Outer half of the gear case in a toy robot's left leg. Datum: the case's seam; x rearward, y up from the floor, z outward.

- Axle: 2 mm steel at x/y 8/12, 230 rpm, with a gear of 7.8 mm tip radius. The wheel begins at z = 5.2, and brings up to 26 N at z = 7 when a child leans on the robot. The inner half bears the axle at z = -5.4.
- Two gears, 8.3 mm in radius, turn on fixed 1.5 mm pins at 13.0/20.4 and 4.2/25.6, which are cut to length within 0.1 mm and end at z = 3.85. All gears end by z = 3.05.
- Motor: 20 mm wide, 15 mm thick, 25 mm long, its axis in the seam. It points from the second pin at 193 degrees, and its face is 11.7 mm away.
- Inner half: 2 mm tapping screws from inside at -3.1/9.3 and -11.5/35.
- Leg: 4.2 mm posts at -37/11.5 and 26.2/18.6 locate the case.
- Lint must stay out.
- 200,000 a year.

Acetal is slippery and wears well against steel, so the axle can run in a moulded bore and I save a bearing. The bore is 2.1 mm and sits in a boss that ends at z = 5.0, just short of the wheel. With the wheel overhung, 26 N gives 26 × 12.4 / 9.5 = 34 N there, or about 11 MPa over the 1.6 mm behind the bore's chamfer. That is acceptable for a brief lean.

The gears lie in three joined round chambers 3.2 mm deep, with walls of 1.1 mm, which leaves 0.9 mm to the wheel. Blind holes of 1.55 mm take the pins' ends with 0.2 mm to spare. Their bosses stand out to z = 4.85, and leave only 0.35 mm to the wheel. The pins align the halves and cannot hold the case open.

A strap 11 mm wide reaches over the motor and holds it down; the rest of the can's flat side stays uncovered. Two ears, 1 mm thick, slip over the leg's posts. The whole half is injection moulded, with cored holes for the two screws.

The model, in CadQuery:

```python
"""Left gear case outer."""

import math
import cadquery as cq

DRAFT = 1.0
CORE_DRAFT = 0.7  # posts, ribs and cored holes
PILOT_D = 1.6  # for 2 mm tapping screws
POST_D = 4.2
TUBE_D = 6.4
PLAY = 0.15
TOE_SCREW, HEEL_SCREW = (-37, 11.5), (26.2, 18.6)
MODULE = 0.5
SHIFT = 0.4
CROWN_PINION_TEETH = 9
IDLER_TEETH = 32
IDLER_PINION_TEETH = 9
AXLE_TEETH = 30
AXLE_AT = (8, 12)
WHEEL_Z = 5.2
GEAR_PLAY = 0.1
IDLER_ANGLE, CROWN_ANGLE, MOTOR_ANGLE = 59, 149, 193
CROWN_RING = (7.35, 8.25)
CASE_ROOM, CASE_WALL = 3.2, 1.1
AXLE_D = 2
PIN_D, PIN_L, PIN_Z = 1.5, 12, -8.15
PIN_END_ROOM = 0.2
MOTOR_D = 20
MOTOR_FLATS = 15
MOTOR_L = 25
MOTOR_NOSE = (6, 1.6)
MOTOR_TAIL = (10, 2)
MOTOR_FACE = 11.7
STRAP_SPAN = (16.2, 27.2)  # over the motor
CASE_SCREWS = [(-3.1, 9.3), (-11.5, 35)]
EAR_T = 1  # the ears on the pod's posts


def polar(radius, angle, about=(0, 0)):
    return about[0] + radius * math.cos(math.radians(angle)), about[1] + radius * math.sin(math.radians(angle))


def slope(angle):
    return math.tan(math.radians(angle))


def peg(at, z0, z1, d, draft=CORE_DRAFT):
    """A pin or hole that is d across at z0, and widens by its draft toward z1."""
    length = abs(z1 - z0)
    return cq.Workplane(obj=cq.Solid.makeCone(
        d / 2, d / 2 + length * slope(draft), length, cq.Vector(*at, z0), cq.Vector(0, 0, math.copysign(1, z1 - z0))))


def block(x0, x1, y0, y1, height, radius=0, draft=DRAFT, on="XY"):
    """A rectangle with round corners, extruded up; it narrows by its draft."""
    section = cq.Sketch().polygon([(x0, y0), (x1, y0), (x1, y1), (x0, y1), (x0, y0)])
    if radius:
        section = section.vertices().fillet(radius)
    return cq.Workplane(on).placeSketch(section).extrude(height, taper=draft)


def turned(points, at):
    """A body of revolution from (radius, height)."""
    return cq.Workplane("XZ", origin=(*at, 0)).polyline(points).close().revolve(360, (0, 0), (0, 1))


def pilot_hole(at, depth):
    """The cored hole for a tapping screw, with a lead-in at the seam."""
    r = PILOT_D / 2
    profile = [(0, -0.2), (r + 0.45, -0.2), (r + 0.05, 0.3), (r + 0.05 - depth * slope(CORE_DRAFT), depth), (0, depth)]
    return turned(profile, at)


IDLER_AT = polar(MODULE * (AXLE_TEETH + IDLER_PINION_TEETH) / 2, IDLER_ANGLE, AXLE_AT)
CROWN_AT = polar(MODULE * (IDLER_TEETH + CROWN_PINION_TEETH) / 2, CROWN_ANGLE, IDLER_AT)
MOTOR_LINE = cq.Plane(origin=(*CROWN_AT, 0), xDir=(*polar(1, MOTOR_ANGLE), 0), normal=(0, 0, 1))


def gear_tip(teeth):
    """The wheels are shifted in."""
    return MODULE * (teeth / 2 + 1 - SHIFT)


def along_motor(x, y):
    return MOTOR_LINE.toWorldCoords((x, y, 0)).toTuple()[:2]


def motor_rod(d, start, end):
    """A cylinder on the motor's axis."""
    plane = cq.Plane(origin=(*along_motor(start, 0), 0), xDir=(0, 0, 1), normal=MOTOR_LINE.xDir)
    return cq.Workplane(plane).circle(d / 2).extrude(end - start)


def motor_can(grow, start, end, draft):
    """The upper half of the motor's section, lying along its axis."""
    can = block(start, end, -15, 15, MOTOR_FLATS / 2 + grow, draft=draft, on=MOTOR_LINE)
    return can.intersect(motor_rod(MOTOR_D + 2 * grow, start - 1, end + 1))


def gear_room(grow):
    """Three round chambers and the channel for the motor's pinion."""
    depth = CASE_ROOM + grow
    room = block(0, MOTOR_FACE - 1.4 + grow, -8.2 - grow, 8.2 + grow, depth, on=MOTOR_LINE)
    for at, radius in ((AXLE_AT, gear_tip(AXLE_TEETH)), (IDLER_AT, gear_tip(IDLER_TEETH)), (CROWN_AT, CROWN_RING[1])):
        room = room.union(peg(at, depth, 0, 2 * (radius + 0.35 + grow), DRAFT))
    return room


top, end, rail = CASE_ROOM + CASE_WALL, MOTOR_FACE + MOTOR_L, MOTOR_D / 2 + 1.3

case = (
    gear_room(CASE_WALL)
    .union(block(MOTOR_FACE - 1.5, end + 1.4, -rail, rail, top, 0.8, on=MOTOR_LINE))
    .union(motor_can(CASE_WALL, *STRAP_SPAN, DRAFT))
    .union(block(end + 0.5, end + 2.9, 5.6, rail - 1, top - 0.3, 0.5, on=MOTOR_LINE))  # a gusset behind the toe's ear
)
for at, toward in zip(CASE_SCREWS, (1, -1)):  # screw bosses, each on a web
    y0, y1 = sorted((at[1] - toward * 2.4, at[1] + toward * 8))
    case = case.union(block(at[0] - 2.4, at[0] + 2.4, y0, y1, top + 0.3, 2.3))

# the ears that the pod's posts pass through
ears = (
    cq.Workplane("XY")
    .polyline([TOE_SCREW, (TOE_SCREW[0], TOE_SCREW[1] - TUBE_D / 2), along_motor(end, rail - 0.3), along_motor(end, 5)])
    .close()
    .extrude(EAR_T)
)
for at, root in ((TOE_SCREW, along_motor(end - 1, 7.5)), (HEEL_SCREW, IDLER_AT)):
    middle = ((at[0] + root[0]) / 2, (at[1] + root[1]) / 2)
    angle = math.degrees(math.atan2(at[1] - root[1], at[0] - root[0]))
    ears = ears.union(
        cq.Workplane("XY").pushPoints([middle]).slot2D(math.dist(at, root) + TUBE_D, TUBE_D, angle).extrude(EAR_T)
    )
ears = ears.cut(cq.Workplane("XY").pushPoints([TOE_SCREW, HEEL_SCREW]).circle(POST_D / 2 + PLAY).extrude(EAR_T))
case = case.union(ears)

case = case.union(peg(AXLE_AT, WHEEL_Z - 0.2, CASE_ROOM, AXLE_D + 2.4))
for at in (IDLER_AT, CROWN_AT):  # blind bosses keep the pins in, however tight they sit
    case = case.union(peg(at, PIN_Z + PIN_L + 1, CASE_ROOM, PIN_D + 2.2))

case = case.cut(gear_room(0))

# what the motor takes out of the gear case
case = (
    case.cut(motor_can(0.05, MOTOR_FACE - 0.15, end + 0.15, CORE_DRAFT))
    .cut(motor_rod(MOTOR_NOSE[0] + 0.1, MOTOR_FACE - 2, MOTOR_FACE + 1))
    .cut(motor_rod(MOTOR_TAIL[0] + 0.3, end - 1, end + MOTOR_TAIL[1] + 0.3))
)

bore = (AXLE_D + GEAR_PLAY) / 2
case = case.cut(
    turned([(0, CASE_ROOM), (bore + 0.2, CASE_ROOM), (bore, CASE_ROOM + 0.2), (bore, 10), (0, 10)], AXLE_AT)
)
case = case.cut(
    cq.Workplane("XY")
    .pushPoints([IDLER_AT, CROWN_AT])
    .circle((PIN_D + 0.05) / 2)
    .extrude(PIN_Z + PIN_L + PIN_END_ROOM)
)
for at in CASE_SCREWS:
    case = case.cut(pilot_hole(at, top + 1))

result = case
```
